The pump's gas leaves through a stub on the side of its base, to which the customer clamps a KF40 backing line. Take the centre of the flat seat on the base as datum.

- Seat: 68 mm across, with a 40 mm bore. An O-ring of 40 x 3 mm lies in a groove round the bore, and four M4 threads sit on a 58 mm circle.
- Outer end: KF40 to ISO 2861, 55 mm outside, with a centring recess of 41.2 x 2.5 mm.
- The base's rim overhangs from 41 mm above the centre, and reaches 48 mm out from the seat. A leg on either side reaches 35 mm out. The clamp must close beyond them.
- Nothing may stand more than 80 mm out.
- Gas: chlorine and fluorides at about 2 mbar, with the stub at up to 60 °C.
- Don't choke the 36 mm duct behind it. 400 a year.

One piece of 304 turned from bar needs no weld between its two flanges. The bore is 36 mm, the same as the duct, so the stub is no narrower than what feeds it.

A spigot 39.9 mm across and 5 mm long centres the stub in the base. The inner flange, 66 mm across and 6 mm thick, closes metal to metal over the O-ring and takes four M4 screws.

The stub is 60 mm long, which puts the KF face 12 mm beyond the overhanging rim and leaves room for the clamp. The screws sit partly behind the 55 mm KF rim, so they can't go in straight from the front. The tube between the flanges is only 41 mm across, and the 49 mm of free length lets them in from the side.

The part in OpenSCAD (millimetres):

```openscad
// Exhaust port.

$fn = 96;

eps = 0.01;

// Port
port_bore = 40;
port_flange = 6;
holes_circle = 58;
holes_n = 4;
holes_start = 45;
m4_clear = 4.5;

// Stub
flange_d = 66;
tube_d = 41;
bore = 36;
length = 60;
kf = [55, 41.2];

kf_rim = 3;
kf_depth = 2.5;
kf_taper = 15;
port_spigot = 5;
edge = 0.4;  // chamfer

module circle_of(d, n, start) {
    for (i = [0 : n - 1])
        rotate([0, 0, start + 360 * i / n])
            translate([d / 2, 0, 0])
                children();
}

// A stub with a screwed flange at the base and a KF flange outside.
module port() {
    rim = kf[0] / 2;
    recess = kf[1] / 2;
    tube = tube_d / 2;
    spigot = port_bore / 2 - 0.05;
    back = length - kf_rim - (rim - tube) * tan(kf_taper);

    difference() {
        rotate_extrude()
            polygon([
                [bore / 2, -port_spigot],
                [spigot - edge, -port_spigot],
                [spigot, -port_spigot + edge],
                [spigot, 0],
                [flange_d / 2 - edge, 0],
                [flange_d / 2, edge],
                [flange_d / 2, port_flange - edge],
                [flange_d / 2 - edge, port_flange],
                [tube, port_flange],
                [tube, back],
                [rim, length - kf_rim],
                [rim, length],
                [recess, length],
                [recess, length - kf_depth],
                [bore / 2, length - kf_depth]
            ]);

        circle_of(holes_circle, holes_n, holes_start)
            translate([0, 0, -eps])
                cylinder(d = m4_clear, h = port_flange + 2 * eps);
    }
}

port();
```
